Floor plate of an outdoor robot: ties the chassis, carries electronics, spreads their 90 W. Origin mid-robot; (x forward; y left), mm.

Below, threaded M5:
- side plates (±25, ±140, ±200; ±95)
- pivot bars (0, ±75; ±171.5)

Above:
- roof posts M6 (−233, −113, 7; ±95), directly over the side plates, 490 N together
- M4 units: drives (±82±45; ±45±28), fuses (181±37; −77), contactor (156; ±26), relay (184±43; −50), precharge (158; 62±21), block (0; ±40), converters (−173±25; ±43±36), fans (266±25; ±55±25), camera (272; ±13)
- M3 board (−252±33; 0, ±75)
- M12x1.5 glands (187; 0, ±23)
- air, Ø50 (266; ±55), (−273; ±38)
- grommets 28x18 (±73; ±112)
- plastic shell, M4 (−264; ±98), (0; ±133), (258; ±99); it moves 0.55%; its floor lies 2 mm above the plate, also over the pivot bars' screws

Room: x −325 to 311; |y| 192 between x −116 and 126, elsewhere 116. 100 yearly.

One plate must be frame, heat spreader and mounting panel, so it is 5 mm aluminium 6061. That thickness holds seven turns of an M4 thread, so the units screw straight into it without nuts underneath.

The outline, air holes and slots are cut by laser. Threads and countersinks follow in a jig, then black powder coat, with the threads plugged, as the powder would clog them. The plate is 364 mm wide between the wheels and 220 to 226 mm beside them, within the shell's outline all round.

The roof posts' M6 screws come from below, where the side plates lie against the deck, so their heads are countersunk flush. The side plates' M5 screws have plain 5.5 mm holes.

The shell's six screws pass slots of 10 x 5 mm that point at the middle. The furthest lies 282 mm out and moves 1.6 mm; the slot gives an M4 screw 3 mm each way.

The model, in build123d:

```python
"""Deck."""

from collections import namedtuple
from math import atan2, degrees
from build123d import *

Holes = namedtuple("Holes", "places d depth kind through counterbore countersink pitch spare", defaults=("plain", True, None, None, None, 3))
Grommet = namedtuple("Grommet", "slot plate bore pitch")  # a slit one for two leads, whose plugs pass its slot
Lid = namedtuple("Lid", "frame corners radius window window_radius screws nut")  # nut: its hole in the shell, and its head
PITCH = {3: 0.5, 4: 0.7, 5: 0.8, 6: 1.0, 8: 1.25, 10: 1.5}
CLEARANCE = {3: 3.4, 4: 4.5, 5: 5.5, 6: 6.6, 8: 9.0}
COUNTERSINK = {5: 11.2, 6: 13.4}  # ISO 10642
FLIP = Rot(180, 0, 0)
HANG = (Align.CENTER, Align.CENTER, Align.MAX)


def both_x(points):
    return [(s * x, y) for x, y in points for s in ((1, -1) if x else (1,))]


def both_y(points):
    return [(x, s * y) for x, y in points for s in ((1, -1) if y else (1,))]


def closed_y(half):
    """An outline from its +y half."""
    return [*((x, -y) for x, y in half), *reversed(half)]


def above(points, z):
    return [Pos(x, y, z) for x, y in points]


def below(points, z):
    return [Pos(x, y, z) * FLIP for x, y in points]


def clear(places, size, depth, **more):
    return Holes(places, CLEARANCE[size], depth, **more)


def tapped(places, size, depth, through=False, pitch=None, **more):
    return Holes(places, size, depth, "thread", through, pitch=pitch or PITCH[size], **more)


def drilled_depth(holes):
    """A blind thread is drilled some spare pitches deeper, a blind reamed hole 1.5 mm."""
    return holes.depth + (0 if holes.through else {"thread": holes.spare * (holes.pitch or 0), "reamed": 1.5}.get(holes.kind, 0))


def core_d(holes):
    """The stock drill that goes before the tap or the reamer."""
    return round(holes.d - {"thread": holes.pitch, "reamed": 0.2, "bored": 0.4}.get(holes.kind, 0) + 0.001, 1)


BOX_Y = 100
SIDE_T = 10
DECK_Z, DECK_T = 215, 5
FLOOR_Z = DECK_Z + DECK_T
SIDE_Y = BOX_Y - SIDE_T / 2
DECK_OUTLINE = closed_y([(-314, 113), (-110, 113), (-110, 182), (110, 182), (110, 110), (304, 110)])
DECK_SCREWS_X = (-200, -140, -25, 25, 140, 200)
PILLARS = both_y([(x, SIDE_Y) for x in (-233, -113, 7)])
BAR_Y = 161
BAR_T = 21
BAR_SCREWS_X = (-75, 0, 75)
INSERT_HOLE = {4: 5.6, 5: 6.4}
GASKET_GAP = 2
INSERT = (INSERT_HOLE[4], 8)
SILL_SLOT = (10, 5)  # in the deck, pointing at its middle: the shell may shrink and swell
SHELL_Z = FLOOR_Z + GASKET_GAP
SILL = Lid(Pos(0, 0, SHELL_Z) * FLIP, closed_y([(-307, 110), (-110, 110), (-110, 143), (110, 143), (110, 110), (304, 110)]), 6,
           closed_y([(-300, 86), (-250, 86), (-250, 104), (-104, 104), (-104, 123), (104, 123), (104, 104), (212, 104), (228, 88), (298, 88)]), 8,
           both_y([(-264, 98), (0, 133), (258, 99)]), INSERT)  # where the shell stands on the deck
CAMERA_SCREWS = both_y([(272, 13)])
DRIVE_AT = (82, 45)
DRIVE_SCREWS = both_y(both_x([(45, 28)]))
INLET_AT, DECK_GROMMET = (73, 112), Grommet((28, 18), DECK_T, 7.5, 11)  # of each motor's two leads
BATTERY_GLANDS = {"plus": (187, -23), "charge": (187, 0), "minus": (187, 23)}
FUSE_AT, FUSE_SCREWS = (181, -77), both_x([(37, 0)])  # under the hatch, like the contactor and the safety relay
CONTACTOR_AT, CONTACTOR_SCREWS = (156, 0), both_y([(0, 26)])
RELAY_AT, RELAY_SCREWS = (184, -50), both_x([(43, 0)])
PRECHARGE_AT, PRECHARGE_SCREWS = (158, 62), both_y([(0, 21)])
BLOCK_SCREWS = both_y([(0, 40)])
CONVERTER_AT, CHOPPER_AT, BRICK_SCREWS = (-173, 43), (-173, -43), both_y(both_x([(25, 36)]))
FANS_AT, VENTS_AT, VENT_HOLE = both_y([(266, 55)]), both_y([(-273, 38)]), 50
FAN_SCREWS = both_y(both_x([(25, 25)]))
BOARD_AT = (-252, 0)
BOARD_SCREWS = both_y(both_x([(33, 75), (33, 0)]))


def about(at, points):
    return [(at[0] + x, at[1] + y) for x, y in points]


DECK_SIDE_HOLES = clear(above(both_y([(x, SIDE_Y) for x in DECK_SCREWS_X]), DECK_T), 5, DECK_T)
DECK_BAR_HOLES = clear(above(both_y([(x, BAR_Y + BAR_T / 2) for x in BAR_SCREWS_X]), DECK_T), 5, DECK_T, countersink=COUNTERSINK[5])
DECK_PILLAR_HOLES = clear(below(PILLARS, 0), 6, DECK_T, countersink=COUNTERSINK[6])
INLETS = both_y(both_x([INLET_AT]))
DECK_GLAND_HOLES = tapped(above(BATTERY_GLANDS.values(), DECK_T), 12, DECK_T, True, 1.5)
DECK_UNIT_SCREWS = [*(p for at in both_y(both_x([DRIVE_AT])) for p in about(at, DRIVE_SCREWS)), *about(FUSE_AT, FUSE_SCREWS),
                    *about(CONTACTOR_AT, CONTACTOR_SCREWS), *about(RELAY_AT, RELAY_SCREWS), *about(PRECHARGE_AT, PRECHARGE_SCREWS), *BLOCK_SCREWS,
                    *about(CONVERTER_AT, BRICK_SCREWS), *about(CHOPPER_AT, BRICK_SCREWS)]
DECK_FAN_SCREWS = [p for at in FANS_AT for p in about(at, FAN_SCREWS)]
DECK_UNIT_HOLES = tapped(above(DECK_UNIT_SCREWS + DECK_FAN_SCREWS + CAMERA_SCREWS, DECK_T), 4, DECK_T, True)
DECK_BOARD_HOLES = tapped(above(about(BOARD_AT, BOARD_SCREWS), DECK_T), 3, DECK_T, True)


def drill(*patterns):
    """Cuts hole patterns into the piece that is being built."""
    for holes in patterns:
        with Locations(*holes.places):
            Cylinder(holes.d / 2, holes.depth, align=HANG, mode=Mode.SUBTRACT)
            if drilled_depth(holes) > holes.depth:
                Cylinder(core_d(holes) / 2, drilled_depth(holes), align=HANG, mode=Mode.SUBTRACT)
            if holes.counterbore:
                Cylinder(holes.counterbore[0] / 2, holes.counterbore[1], align=HANG, mode=Mode.SUBTRACT)
            if holes.countersink:
                Cone(0, holes.countersink / 2, holes.countersink / 2, align=HANG, mode=Mode.SUBTRACT)


def punch(points, d):
    """Cuts round holes into the sketch that is being drawn."""
    with Locations(*points):
        Circle(d / 2, mode=Mode.SUBTRACT)


def rounded(corners, radius):
    area = sum(a[0] * b[1] - a[1] * b[0] for a, b in zip(corners, corners[1:] + corners[:1]))
    with BuildSketch() as sketch:
        Polygon(*(corners if area > 0 else corners[::-1]), align=None)
        fillet(sketch.vertices(), radius)
    return sketch.sketch


with BuildPart() as piece:
    with BuildSketch():
        add(rounded(DECK_OUTLINE, 6))
        punch(FANS_AT + VENTS_AT, VENT_HOLE)
        with Locations(*INLETS):
            SlotOverall(*DECK_GROMMET.slot, mode=Mode.SUBTRACT)
        with Locations(*[Pos(x, y) * Rot(0, 0, degrees(atan2(y, x))) for x, y in SILL.screws]):
            SlotOverall(*SILL_SLOT, mode=Mode.SUBTRACT)
    extrude(amount=DECK_T)
    drill(DECK_SIDE_HOLES, DECK_BAR_HOLES, DECK_PILLAR_HOLES, DECK_GLAND_HOLES, DECK_UNIT_HOLES, DECK_BOARD_HOLES)

result = piece.part
```
